- Joins a laser head's height slide to a robot's tool flange, so that the head stands upright while the flange dips 50°.
- Datum: wrist centre, x forward, z up along the beam, y across.
- Flange: 88 mm across, face centre at x = 64.3, z = −76.6; six M5 threads evenly round a 68 mm circle, two of them at y = ±34, and two pressed-in 4 mm dowels on the same circle, in the plane y = 0. Its 45 mm bore must stay open.
- Slide: back face upright at x = 122, with M5 clearance holes through 9 mm of metal at y = ±45, z = −58 and −96, and 4 mm dowel holes at y = ±45, z = −77. The slide must come off and return to the same place.
- Load moment 44 N·m.
- 200 a year, near cutting spatter.

The part is a wedge between two flat faces 50° out of line, and their angle is what matters. A block of 6061 gives both faces without a pattern: the slide's side is milled square, the flange's side on an angle plate. Anodising protects it.

The wedge is 104 mm wide, which puts metal round the slide's screws at y = ±45. Those screws are 38 mm apart in height, so 44 N·m pulls 44 / 0.038 / 2 = 580 N on each of two M5.

The flange screws clamp 22 mm of metal. Their heads go down long 10 mm counterbores along the flange's axis, some of which open in the slide's face. The bracket is therefore screwed on first and the slide after it.

A 45 mm bore carries on from the flange's own. The dowels for the slide are pressed in here, so slide and head lift off and return without a new alignment.

The part in FreeCAD (millimetres):

```python
"""Head bracket."""

import math
import FreeCAD as App
import Part
from FreeCAD import Vector


def circle(pcd, count, first=0):
    return spokes(pcd, *(first + 360 * k / count for k in range(count)))


def spokes(pcd, *angles):
    return tuple((pcd / 2 * math.cos(math.radians(a)), pcd / 2 * math.sin(math.radians(a))) for a in angles)


def both_sides(*points):
    return tuple((x, side * y) for x, y in points for side in (1, -1))


PITCH = {3: 0.5, 4: 0.7, 5: 0.8, 6: 1, 8: 1.25, 10: 1.5, 12: 1.75, 16: 2}
CLEARANCE = {3: 3.4, 4: 4.5, 5: 5.5, 6: 6.6, 8: 9, 10: 11, 12: 13.5, 16: 17.5}
COUNTERBORE = {3: 6.5, 4: 8, 5: 10, 6: 11, 8: 15, 10: 18, 12: 20, 16: 26}
DOWEL = {4: (12, 3.8), 12: (24, 11.8)}  # ISO 2338: length, and the drill before the reamer
TIGHT = 0.02  # taken off a bore that grips
FLANGE_OUT = 100
HEAD_ANGLE = 50  # the bracket holds the head upright when the flange dips by this much, and lets J6 turn it past the forearm
DOWEL_D, DOWEL_PLAY = 4, 0.05
DOWEL_TIGHT, DOWEL_FREE = DOWEL_D - TIGHT, DOWEL_D + DOWEL_PLAY
J6_BORE = 45
FLANGE_D = 88
# bolts: size, length, grip (from the joint face to under the head), points
FLANGE_BOLTS = (5, 30, 22, circle(68, 6))
FLANGE_DOWELS = circle(68, 2, 90)
SLIDE_X = 122
SLIDE_BACK = 9
BRACKET_W = 104
BRACKET_BOTTOM = -116
SLIDE_BOLTS, SLIDE_DOWELS = (5, 18, SLIDE_BACK, both_sides((-58, 45), (-96, 45))), both_sides((-77, 45))  # z, y; beside the slide's body, so that slide and head come off as one

DOWN = Vector(0, 0, -1)


def plane(origin, x_dir, z_dir):
    return App.Placement(origin, App.Rotation(x_dir, z_dir.cross(x_dir), z_dir, "ZXY"))


def rounds(face, shape, points):
    """Copies of a round shape at each point of a plane."""
    return [shape.transformed((face * App.Placement(Vector(x, y, 0), App.Rotation())).toMatrix()) for x, y in points]


def blind(d, depth, drilled, deep):
    """A blind hole down from the origin, with a narrower drilled end and its tip."""
    hole = Part.makeCylinder(d / 2, depth, Vector(0, 0, 0), DOWN)
    drill = Part.makeCylinder(drilled / 2, deep - depth, Vector(0, 0, -depth), DOWN)
    tip = Part.makeCone(drilled / 2, 0, 0.182 * drilled, Vector(0, 0, -deep), DOWN)
    return hole.multiFuse([drill, tip])


def thread_depth(size, length, grip):
    return math.ceil(2 * (length - grip + 1.5 * PITCH[size])) / 2


def tap(face, bolts):
    """Blind tapped holes under a joint face, drilled two pitches deeper than the thread."""
    d, length, grip, points = bolts
    core, depth = round(d - PITCH[d], 1), thread_depth(d, length, grip)
    return rounds(face, blind(d, depth, core, depth + 2 * PITCH[d]), points)


def clear(face, bolts, thickness):
    """Clearance holes above a joint face, counterbored where the piece is thicker than the grip."""
    size, length, grip, points = bolts
    hole = Part.makeCylinder(CLEARANCE[size] / 2, grip)
    wide = Part.makeCylinder(COUNTERBORE[size] / 2, thickness - grip, Vector(0, 0, grip))
    return rounds(face, hole.fuse(wide), points)


def dowel_depth(d):
    return DOWEL[round(d)][0] / 2 + 1


def ream(face, d, points):
    """Blind holes for half of a dowel."""
    deep, drilled = dowel_depth(d), DOWEL[round(d)][1]
    return rounds(face, blind(d, deep, drilled, deep + 1), points)


DIP = math.radians(HEAD_ANGLE)
J6_WAY, J6_UP = Vector(math.cos(DIP), 0, -math.sin(DIP)), Vector(math.sin(DIP), 0, math.cos(DIP))
BRACKET_FACE = plane(J6_WAY * FLANGE_OUT, Vector(0, 1, 0), J6_WAY)
BRACKET_FACE_BACK = plane(J6_WAY * FLANGE_OUT, Vector(0, 1, 0), J6_WAY * -1)
SLIDE_FACE = plane(Vector(SLIDE_X, 0, 0), Vector(0, 0, 1), Vector(1, 0, 0))  # its points are (z, y)

BRACKET_DEEP = (Vector(SLIDE_X, 0, BRACKET_BOTTOM) - BRACKET_FACE.Base).dot(J6_WAY)

heel, crest = (BRACKET_FACE.Base + J6_UP * (side * FLANGE_D / 2) for side in (-1, 1))
toe = heel + J6_WAY * ((BRACKET_BOTTOM - heel.z) / J6_WAY.z)

corners = [(heel.x, heel.z), (toe.x, toe.z), (SLIDE_X, BRACKET_BOTTOM), (SLIDE_X, crest.z), (crest.x, crest.z)]
points = [Vector(x, BRACKET_W / 2, z) for x, z in corners]
bracket = Part.Face(Part.makePolygon(points + points[:1])).extrude(Vector(0, -BRACKET_W, 0))
bracket = bracket.makeFillet(3, [e for e in bracket.Edges if e.CenterOfMass.distanceToPoint(toe) < 0.01])

bracket = bracket.cut(Part.makeCylinder(J6_BORE / 2, BRACKET_DEEP, BRACKET_FACE.Base, J6_WAY))
for holes in (
    clear(BRACKET_FACE, FLANGE_BOLTS, BRACKET_DEEP),
    ream(BRACKET_FACE_BACK, DOWEL_FREE, FLANGE_DOWELS),
    tap(SLIDE_FACE, SLIDE_BOLTS),
    ream(SLIDE_FACE, DOWEL_TIGHT, SLIDE_DOWELS),
):
    for hole in holes:
        bracket = bracket.cut(hole)

result = bracket.removeSplitter()
Part.show(result)
```
